Two rotors of a small quadcopter turn anticlockwise, seen from above, and each propeller must lift about 70 g at 7,400 rpm on 6.7 mN m. Heights are from the upper bearing's top face, where only the inner ring, 4.2 mm across, may be touched. The shaft is 2.99 mm thick and ends at 7.6 mm; from 3.2 mm up it has a flat 1.2 mm from its axis. An M1.6 x 5 screw with a head 3.2 mm across goes into its tapped end, which has 4.3 mm of thread. A motor hood reaches 2.5 mm up, between about 10 and 18 mm from the axis, and the neighbouring rotors are 160 mm away. The other two rotors use mirrored propellers, and owners must be able to tell them apart: the arms for this one bear one raised pip. Blades will hit grass and walls. 200,000 a year.

A large disc saves power: at 135 mm, 70 g of lift takes an ideal 3.1 W, and the shaft gives 6.7 mN m x 775 rad/s = 5.2 W. Neighbouring discs still keep 25 mm apart.

PA6 bends in a knock where a stiffer plastic would snap. The blades thin from 1.7 mm at the hub to 0.7 mm at the tip. They are widest, 16 mm, at 19 mm from the axis, where their pitch, from edge to edge, is about 18 degrees; it falls to about 13 near the tip. The trailing edge passes the motor hood with about 2 mm to spare.

The hub is 7.2 mm across, with a narrow nose over the inner ring. Its bore has a flat that takes the torque, so the screw only holds the propeller down. The screw clamps a 1.4 mm web, and its head is sunk below the hub's top.

One pip in a low ring at each blade's root matches the arm.

The part in CadQuery (millimetres):

```python
"""Propeller A. Turns anticlockwise, seen from above. The upper bearing's top face is at z = 38.3."""

import math
import cadquery as cq

LEAD_IN = 0.3
PROP_D = 135
BLADE = [(2.4, -2.2, 2.2, 1.7), (4, -3, 3.4, 1.7), (6, -3.3, 4.2, 1.6), (8, -4, 4.7, 1.5), (10, -5.1, 5, 1.45), (12, -7, 5.3, 1.4), (14, -8.8, 5.5, 1.35), (16, -9.8, 5.7, 1.3),
         (19, -10.3, 5.9, 1.25), (22, -10, 6, 1.2), (26, -9.2, 6.1, 1.15), (30, -8.5, 6, 1.1), (35, -7.7, 5.7, 1.05), (40, -6.9, 5.3, 1.0), (45, -6.1, 4.9, 0.95), (50, -5.4, 4.4, 0.9),
         (55, -4.7, 3.8, 0.85), (60, -4.1, 3.2, 0.8), (63, -3.7, 2.6, 0.8), (65, -3.3, 1.9, 0.75), (66.5, -2.6, 1, 0.7), (PROP_D / 2, -1.5, -0.2, 0.7)]
BLADE_Z, BLADE_RISE, BLADE_LAND = 46.9, 0.2, 0.6
ROOT_ANGLE, TIP_ANGLE = 17, 11  # the middle surface's slope at y = 0, not the pitch from edge to edge
ROOT_BOW, TIP_BOW = 0.008, 0.034  # fall of the section per mm squared of chord, a camber of about 7%
HUB_D, HUB_TOP, HUB_WEB, HUB_WELL_D = 7.2, 51.3, 1.4, 3.5
MARK_AT, MARK_D, MARK_RING, MARK_H = (7.6, 0.4), 5, 0.5, 0.25  # the ring at each blade's root
PIP_D, PIP_PITCH = 1, 1.8  # pips stand for the letters A and B
TUBE_TOP = 38.3
SHAFT_D = 2.99
SHAFT_TOP = 45.9
FLAT_Y = 1.2
PROP_FLAT_FOOT = 41.5
END_PLAY, HUB_NOSE_D = 0.25, 4.1  # the hubs touch the inner rings only


def blade_height(r, y):
    """The middle surface of both blades of the anticlockwise propeller; they lie along x."""
    f = abs(r) / (PROP_D / 2)
    slope = math.tan(math.radians(ROOT_ANGLE + (TIP_ANGLE - ROOT_ANGLE) * f ** 0.8)) * math.tanh(r / 3)
    return BLADE_Z + BLADE_RISE * f + y * slope - (ROOT_BOW + (TIP_BOW - ROOT_BOW) * f) * y * y


def blade():
    wires = []
    for r, back, front, thick in BLADE:
        chord = [(back + (front - back) * t, BLADE_LAND + (thick - BLADE_LAND) * f) for t, f in ((0, 0), (0.2, 0.5), (0.45, 0.9), (0.7, 1), (0.88, 0.72), (1, 0))]
        top, under = ([cq.Vector(r, y, blade_height(r, y) + side * t / 2) for y, t in chord] for side in (1, -1))
        wires.append(cq.Wire.assembleEdges([
            cq.Edge.makeSpline(top),
            cq.Edge.makeLine(top[-1], under[-1]),
            cq.Edge.makeSpline(under[::-1]),
            cq.Edge.makeLine(under[0], top[0]),
        ]))
    return cq.Workplane(obj=cq.Solid.makeLoft(wires))


def d_bore(d, mouth, floor, flat_y, flat_from):
    """A bore for the shaft, with a lead-in at its mouth and a ramp up to the flat on its +y side."""
    flare = d / 2 + (LEAD_IN + 0.1) * math.tan(math.radians(35))
    hole = (
        cq.Workplane("XZ")
        .polyline([(0, mouth - 0.1), (flare, mouth - 0.1), (d / 2, mouth + LEAD_IN), (d / 2, floor), (0, floor)])
        .close()
        .revolve(360, (0, 0, 0), (0, 1, 0))
    )
    flat = (
        cq.Workplane("YZ")
        .polyline([(d / 2, flat_from), (flat_y, flat_from + 2 * LEAD_IN), (flat_y, floor), (d / 2, floor)])
        .close()
        .extrude(d, both=True)
    )
    return hole.cut(flat)


def pip_places(count):
    return [PIP_PITCH * (k - (count - 1) / 2) for k in range(count)]


def root_mark(pips):
    """A low ring round the pips that tell the propeller's hand; it lies in the blade's upper face."""
    r, y = MARK_AT
    top = cq.Plane(
        origin=(r, y, blade_height(r, y) + BLADE[3][3] / 2),
        xDir=(1, 0, 0),
        normal=(0, blade_height(r, y - 0.5) - blade_height(r, y + 0.5), 1),
    )

    def rise(x, d):
        return cq.Solid.makeCone(d / 2 + 0.25, d / 2, 0.6 + MARK_H, cq.Vector(x, 0, -0.6), cq.Vector(0, 0, 1))

    inner = MARK_D / 2 - MARK_RING
    ring = rise(0, MARK_D).cut(cq.Solid.makeCone(inner - 0.25, inner, 0.6 + MARK_H, cq.Vector(0, 0, -0.6), cq.Vector(0, 0, 1)))
    return [shape.moved(top.location) for shape in (ring, *[rise(x, PIP_D) for x in pip_places(pips)])]


pips = 1

r, seat, foot = HUB_D / 2, SHAFT_TOP + HUB_WEB, TUBE_TOP + END_PLAY
hub = (
    cq.Workplane("XZ")
    .moveTo(HUB_WELL_D / 2 + 0.07, HUB_TOP)
    .lineTo(HUB_WELL_D / 2, seat)
    .lineTo(0.9, seat)
    .lineTo(0.9, SHAFT_TOP)
    .lineTo(0, SHAFT_TOP)
    .lineTo(0, foot)
    .lineTo(HUB_NOSE_D / 2, foot)
    .lineTo(2.7, foot + 0.35)
    .threePointArc((3.33, 42), (r, 45.2))
    .lineTo(r, 48)
    .threePointArc((3.3, 49.8), (2.5, HUB_TOP))
    .close()
    .revolve(360, (0, 0, 0), (0, 1, 0))
)

one = blade()
for mark in root_mark(pips):
    one = one.union(cq.Workplane(obj=mark))

propeller = (
    hub.union(one)
    .union(one.rotate((0, 0, 0), (0, 0, 1), 180))
    .cut(d_bore(SHAFT_D + 0.03, foot, SHAFT_TOP, FLAT_Y + 0.02, PROP_FLAT_FOOT + 0.1))
)

result = propeller
```
